Design the worm that turns and locks a solar tracker's output wheel. z = 0 is under the wheel's axis, which crosses 165 mm away; +z points to the reducer.

The wheel has 65 teeth to the circle, normal module 4, 20°, shift 0.7, helix 3.5° right-hand, tips at 136.3 mm and roots at 128.0 mm radius, 36 mm wide. Play at the wheel must stay under 0.2°.

At each end a needle bearing without an inner ring runs on a 63 mm journal, z = 60 to 105. A thrust bearing of 40 bore sits from 106 to 128. Past 124 a bore of 37 surrounds the shaft. On the reducer's side a 35 mm lip seal stands at 131 to 138, and a 30-tooth, module 1, 20° spline hub begins at 152, with full teeth from 154.5; end before 173. The barrel's bore is 77.

It turns at 4 rpm with up to 790 N·m. Thrust is 67 kN rated, and 424 kN must not break it. It runs in grease. We build 5,000 a year.

A straight thread would bear on one or two teeth, too few for 424 kN. I wrap the thread round the wheel as an hourglass, 80 mm long, so that it spans about six. One start gives a lead angle near 3.5°, and friction locks it.

The crests follow a radius of 128.9 mm about the wheel's axis over the middle 45 mm, until they meet the rim, and the roots follow 137.0, which leaves a core of 56 mm at the throat, with 1 mm root fillets. The flanks are the wheel's own involute carried round, so each tooth bears on a line. Backlash is 0.24 mm, about 0.1° at the wheel, and the flanks are relieved progressively toward the end turns.

The blank is forged 42CrMo4, tempered and turned; the thread is chased and the spline hobbed. The journals are raceways, so they are induction hardened and ground. The rim is 76 across and passes the 77 bore. The spline runs out over a neck and ends at z = 172.

The model, in CadQuery:

```python
"""Worm."""

import math
import cadquery as cq

CENTRES = 165  # worm below the output
WORM_BEARING = dict(bore=63, od=80, width=45, needle=4, needles=28)  # RNA 6911, C0 176 kN, on the worm's own journal
THRUST_BEARING = dict(bore=40, od=78, height=22, washer=7.5, loose_bore=42, rollers=18)  # 89308, C0 385 kN
INPUT_SEAL = (35, 47, 7)
JOURNAL_PRESS = 0.016
MODULE, PRESSURE, HELIX, SHIFT = 4, 20, 3.5, 0.7  # right-handed; the flanks work at 23 degrees
TEETH = 65
WHEEL_R = MODULE * TEETH / 2 / math.cos(math.radians(HELIX))
WHEEL_TIP, WHEEL_ROOT = 136.3, WHEEL_R + MODULE * (SHIFT - 1.25)
WORM_TIP, WORM_ROOT, WORM_FILLET = WHEEL_ROOT + 0.9, WHEEL_TIP + 0.7, 1  # the hourglass, as radii about the wheel's axis
WORM_RIM_R, WORM_HALF, WORM_NECK = 38, 40, 52
BACKLASH, END_RELIEF = 0.24, 0.005  # 0.1 degrees at the output; the relief on each flank grows as the square of the turns from the throat
WORM_SEAT_Y = 60  # the needle bearings begin here
WORM_SHOULDER = WORM_SEAT_Y + WORM_BEARING["width"] + 1
WORM_TAIL, WORM_TRACK, SPLINE_Y, WORM_END = 122, 138, 152, 172  # ends of the thrust bearing's seat and the seal's track, where the hub and the spline's cut begin, and the worm's end
SPLINE = dict(module=1, teeth=30, tip=15.9, root=13.75)
TOOTH_PLAY = 0.05


def polar(r, degrees):
    return r * math.cos(math.radians(degrees)), r * math.sin(math.radians(degrees))


def outline(*corners):
    """A closed sketch through corners (u, v) or (u, v, fillet radius)."""
    points = [c[:2] for c in corners]
    sketch = cq.Sketch().polygon(points + points[:1])
    for c in corners:
        if len(c) > 2:
            sketch = sketch.reset().vertices(cq.selectors.NearestToPointSelector((c[0], c[1], 0))).fillet(c[2])
    return sketch.reset()


def section(corners):
    """The half section (r, z) of a round piece, ready to revolve about z."""
    return cq.Workplane("XZ").placeSketch(outline(*corners))


def undercut(r, z):
    """DIN 509 E 0.8 x 0.3: the corners from a shoulder at z out to the ground seat above it."""
    return [(r - 0.3, z, 0.8), (r - 0.3, z + 1.4), (r, z + 2.5)]


def half_tooth(r, module, teeth, shift=0, play=0, pressure=20, helix=0, **_):
    """Half the angle that an involute tooth takes at radius r, in degrees."""
    normal, lean = math.tan(math.radians(pressure)), math.cos(math.radians(helix))
    pitch, across = module * teeth / 2 / lean, math.atan(normal / lean)
    here = math.acos(min(1, pitch * math.cos(across) / r))
    return math.degrees((math.pi / 2 + 2 * shift * normal) / teeth - play / 2 / pitch + math.tan(across) - across - math.tan(here) + here)


def gear_radii(module, teeth, shift=0, tip=None, root=None, pressure=20, **_):
    """Root, start of the involute, and tip."""
    pitch = module * teeth / 2
    root = root or pitch + module * (shift - 1.25)
    return root, max(root, pitch * math.cos(math.radians(pressure))), tip or pitch + module * (shift + 1)


def gear_outline(workplane, gear, play):
    """A spur gear with a tooth on +x; a negative play gives the hollow that takes it."""
    root, low, tip = gear_radii(**gear)
    middle = (2 * low + tip) / 3
    a_low, a_middle, a_tip = [half_tooth(r, play=play, **gear) for r in (low, middle, tip)]
    step = 360 / gear["teeth"]
    wire = workplane.moveTo(*polar(root, -a_low))
    for k in range(gear["teeth"]):
        at = k * step
        if low > root:
            wire = wire.lineTo(*polar(low, at - a_low))
        wire = (
            wire.threePointArc(polar(middle, at - a_middle), polar(tip, at - a_tip))
            .threePointArc(polar(tip, at), polar(tip, at + a_tip))
            .threePointArc(polar(middle, at + a_middle), polar(low, at + a_low))
        )
        if low > root:
            wire = wire.lineTo(*polar(root, at + a_low))
        wire = wire.threePointArc(polar(root, at + step / 2), polar(root, at + step - a_low))
    return wire.close()


WHEEL_GEAR = dict(module=MODULE, teeth=TEETH, shift=SHIFT, pressure=PRESSURE, helix=HELIX)
JOURNAL_R, THRUST_SEAT_R, WORM_SEAL_R = WORM_BEARING["bore"] / 2, (THRUST_BEARING["bore"] + JOURNAL_PRESS) / 2, INPUT_SEAL[0] / 2
WORM_SIDE = [(WORM_RIM_R, WORM_HALF), (JOURNAL_R - 0.3, WORM_NECK, 6), (JOURNAL_R - 0.3, WORM_SEAT_Y - 2), (JOURNAL_R, WORM_SEAT_Y - 1), (JOURNAL_R, WORM_SHOULDER - 1.5), (JOURNAL_R - 0.5, WORM_SHOULDER),
             *undercut(THRUST_SEAT_R, WORM_SHOULDER), (THRUST_SEAT_R, WORM_TAIL - 1), (THRUST_SEAT_R - 1, WORM_TAIL)]
SPLINE_NECK_R, SPLINE_FROM = SPLINE["root"] - 0.05, SPLINE_Y + 1.5  # the hob runs out over the neck
WORM_NOSE = [*undercut(WORM_SEAL_R, WORM_TAIL), (WORM_SEAL_R, WORM_TRACK), (SPLINE_NECK_R, WORM_TRACK + 7, 4), (SPLINE_NECK_R, SPLINE_FROM), (SPLINE["tip"], SPLINE_FROM + 2.2),
             (SPLINE["tip"], WORM_END - 1.5), (SPLINE["tip"] - 1.5, WORM_END)]
WORM_TURNS, WORM_MOUTH = 4, WORM_TIP - 0.6  # the groove has run out so far from the throat, and opens above the crests


def flank_point(depth, turns):
    """A point on the groove's flank so far from the wheel's axis, as (along, across) the wheel's tooth: the worm takes the tooth's own involute, and so bears on a line."""
    along, across = polar(depth, half_tooth(depth, **WHEEL_GEAR))
    return complex(along, across + BACKLASH / 2 + END_RELIEF * turns**2)


def ball_centre(depth, turns, r):
    """The centre of a circle of radius r in the groove that touches the flank there."""
    tangent = flank_point(depth + 0.01, turns) - flank_point(depth - 0.01, turns)
    return flank_point(depth, turns) - 1j * r * tangent / abs(tangent)


def on_worm(point, turns):
    """After so many turns the groove lies on a tooth of the wheel: a point of that tooth as the worm's (r, z)."""
    turned = point * complex(*polar(1, 360 * turns / TEETH))
    return CENTRES - turned.real, turned.imag


FLANK_END = WORM_ROOT - 0.56 * WORM_FILLET  # the root's fillet begins here


def groove_section(turns):
    """Two hollow flanks and a rounded root, in the plane through the worm's axis."""
    centre, end = ball_centre(FLANK_END, turns, WORM_FILLET), flank_point(FLANK_END, turns)
    halfway = (end - centre) / WORM_FILLET + 1
    side = [flank_point(WORM_MOUTH, turns), flank_point((WORM_MOUTH + FLANK_END) / 2, turns), end, centre + WORM_FILLET * halfway / abs(halfway), centre + WORM_FILLET]
    corners = [on_worm(p, turns) for p in side + [p.conjugate() for p in side[::-1]]]
    at = [cq.Vector(*polar(r, 360 * turns), z) for r, z in corners]
    arcs = [cq.Edge.makeThreePointArc(*at[k:k + 3]) for k in (0, 2, 5, 7)]
    return cq.Wire.assembleEdges([*arcs[:2], cq.Edge.makeLine(at[4], at[5]), *arcs[2:], cq.Edge.makeLine(at[9], at[0])])


tail = [(r, -z, *more) for r, z, *more in WORM_SIDE[::-1]]
worm = section([*WORM_SIDE, *WORM_NOSE, (0, WORM_END), (0, -WORM_TAIL), *tail]).revolve(360, (0, 0, 0), (0, 1, 0))
worm = worm.cut(cq.Workplane(obj=cq.Solid.makeTorus(CENTRES, WORM_TIP)))  # the throat
for half in range(round(-2 * WORM_TURNS), round(2 * WORM_TURNS)):
    groove = cq.Solid.makeLoft([groove_section((half + k / 16) / 2) for k in range(17)])
    worm = worm.cut(cq.Workplane(obj=groove))

spline_blank = cq.Workplane("XY", origin=(0, 0, SPLINE_Y)).circle(WORM_SEAL_R)
spline_cut = gear_outline(spline_blank, dict(SPLINE, tip=SPLINE["tip"] + 0.1), TOOTH_PLAY / 2).extrude(WORM_END - SPLINE_Y)
worm = worm.cut(spline_cut)

result = worm
```
